- Carries the force of an air piston to two rollers, which swing the fingers of a gripper.
- Datum: the face against which the piston's parts are clamped; Z up.
- Below it: parts with 8 mm bores, 7.5 mm deep in all. An M5 screw from below clamps them with about 4 kN; its tip reaches Z 9.9.
- A 12 mm bronze bush and a rubber seal slide between Z 2.5 and 21.5.
- The housing's floor comes up to Z 22.5 on the rod. Its hole is 12.3 mm, and the rod enters it from above.
- A hardened pin, 4 x 17.8 mm, lies across at Z 30.1, along Y, and must stay fixed. It carries a roller on each side.
- The finger arms pass at Y ±3.5 above the floor.
- Worst load: 563 N along Z on one roller, 6.2 mm off centre, with 151 N sideways along X.
- Greased, indoors; 3,000 a year.

Most of this piece is round, so it is turned from 303 stainless, which machines well and does not rust under the seal. The sliding length is ground to 11.95 mm, with a run-out groove for the wheel below the head.

The head is 13 mm across and milled to a tongue 6.5 mm thick, which leaves 0.25 mm to each finger arm. With one roller loaded, the tongue bends most at the run-out groove, where its faces are 9.5 mm wide: 563 x 6.2 / (9.5 x 6.5² / 6) = 52 MPa. The flats end at Z 22.5, so the seal always runs on a full cylinder.

The pin's hole is 3.98 mm, a press fit that needs no other lock.

Below the shoulder is a 7.95 mm spigot, 7.2 mm long, so it does not reach the bottom of its socket. The screw passes freely through it, and the M5 thread begins above the shoulder. The clamping force therefore does not pull on the spigot's thin wall.

The part in FreeCAD (millimetres):

```python
"""Piston rod."""

from math import radians, tan

import FreeCAD as App
import Part
from FreeCAD import Vector

M5 = (5, 0.8, 5.6)
EDGE = 0.3  # broken edges
LEAD = 0.5  # lead-in chamfers
SEAL_LEAD = (0.4, 1)  # across and along, where a seal slides on
OPEN_ANGLE = 15  # each finger leans out so far with the piston at the top
PIVOT_X, PIVOT_Z = 21, 58
CENTRE_Z = PIVOT_Z + PIVOT_X * tan(radians(OPEN_ANGLE))
BORE_TOP = 38
GUIDE_D = 12
FLANGE_T = 2
BUSH_Z = BORE_TOP - FLANGE_T
CENTRE_D = 4
CENTRE_GRIP = 0.02
BUMPER_T = 2.5
SCREW_HOLE = 5.5
SOCKET_D = 8
SHOULDER_Z = BUSH_Z - BUMPER_T
ROD_D = GUIDE_D - 0.05
HEAD_D, HEAD_ABOVE, TONGUE_T = 13, 6.5, 6.5  # the tongue is h9
HEAD_L, RELIEF_D, RELIEF_W = 13, 11.5, 1.1
TONGUE_L = HEAD_L + RELIEF_W  # the flats stay above the slot's floor over the whole stroke
SPIGOT_D, SPIGOT_L = SOCKET_D - 0.05, 7.2
ROD_THREAD, ROD_DRILL = 19, 22  # from the spigot's end; the thread begins above the shoulder
ROD_PIN = CENTRE_Z - SHOULDER_Z
ROD_TOP = ROD_PIN + HEAD_ABOVE


def revolved(points):
    """A solid of revolution about Z from a closed outline of radii and heights."""
    corners = [Vector(r, 0, z) for r, z in points]
    face = Part.Face(Part.makePolygon(corners + corners[:1]))
    turned = face.revolve(Vector(0, 0, 0), Vector(0, 0, 1), 360)
    return Part.makeSolid(turned.Shells[0])


def tap_drill(thread):
    return thread[0] - thread[1]


def drilled(d, depth, point=118):
    """A blind hole down from z = 0, with the drill's point."""
    return revolved([(0, 0), (0, -depth - d / 2 / tan(radians(point / 2))), (d / 2, -depth), (d / 2, 0)])


def mouth(d):
    """A 90 degree countersink, d across at z = 0."""
    return Part.makeCone(d / 4, d / 2, d / 4, Vector(0, 0, -d / 4))


def tapped(thread, depth, drill=None):
    """A countersunk thread down from z = 0, and its blind core hole if it has one."""
    hole = Part.makeCylinder(thread[0] / 2, depth, Vector(0, 0, -depth))
    hole = hole.fuse(mouth(thread[2]))
    if drill:
        hole = hole.fuse(drilled(tap_drill(thread), drill))
    return hole.removeSplitter()


def face_at(point, normal):
    return App.Placement(Vector(*point), App.Rotation(Vector(0, 0, 1), Vector(*normal)))


def rod_outline(stock=0.0):
    """Radius and height from the spigot's end to the head; stock lies on the sealing diameter."""
    r = ROD_D / 2 + stock
    return [
        (SPIGOT_D / 2 - LEAD, -SPIGOT_L),
        (SPIGOT_D / 2, -SPIGOT_L + LEAD),
        (SPIGOT_D / 2, 0),
        (r - SEAL_LEAD[0], 0),
        (r, SEAL_LEAD[1]),
        (r, ROD_TOP - HEAD_L),
        (HEAD_D / 2, ROD_TOP - HEAD_L),
        (HEAD_D / 2, ROD_TOP - LEAD),
        (HEAD_D / 2 - LEAD, ROD_TOP),
    ]


rod = revolved([(0, -SPIGOT_L), *rod_outline(), (0, ROD_TOP)])

# Run-out for the grinding wheel
relief_base = Vector(0, 0, ROD_TOP - HEAD_L - RELIEF_W)
relief = Part.makeCylinder(HEAD_D / 2, RELIEF_W, relief_base)
relief = relief.cut(Part.makeCylinder(RELIEF_D / 2, RELIEF_W, relief_base))
rod = rod.cut(relief)

# Two flats leave the tongue between the fingers' arms
for y in (TONGUE_T / 2, -TONGUE_T / 2 - HEAD_D):
    rod = rod.cut(Part.makeBox(HEAD_D, HEAD_D, TONGUE_L, Vector(-HEAD_D / 2, y, ROD_TOP - TONGUE_L)))
rod = rod.cut(
    Part.makeCylinder((CENTRE_D - CENTRE_GRIP) / 2, TONGUE_T, Vector(0, -TONGUE_T / 2, ROD_PIN), Vector(0, 1, 0))
)
for side in (1, -1):
    flat = face_at((0, side * TONGUE_T / 2, ROD_PIN), (0, side, 0))
    rod = rod.cut(mouth(CENTRE_D + 2 * EDGE).transformed(flat.toMatrix()))

# The screw passes freely through the spigot
spigot_end = face_at((0, 0, -SPIGOT_L), (0, 0, -1)).toMatrix()
rod = rod.cut(drilled(SCREW_HOLE, SPIGOT_L).transformed(spigot_end))
rod = rod.cut(tapped(M5, ROD_THREAD, ROD_DRILL).transformed(spigot_end))

result = rod.removeSplitter()
Part.show(result)
```
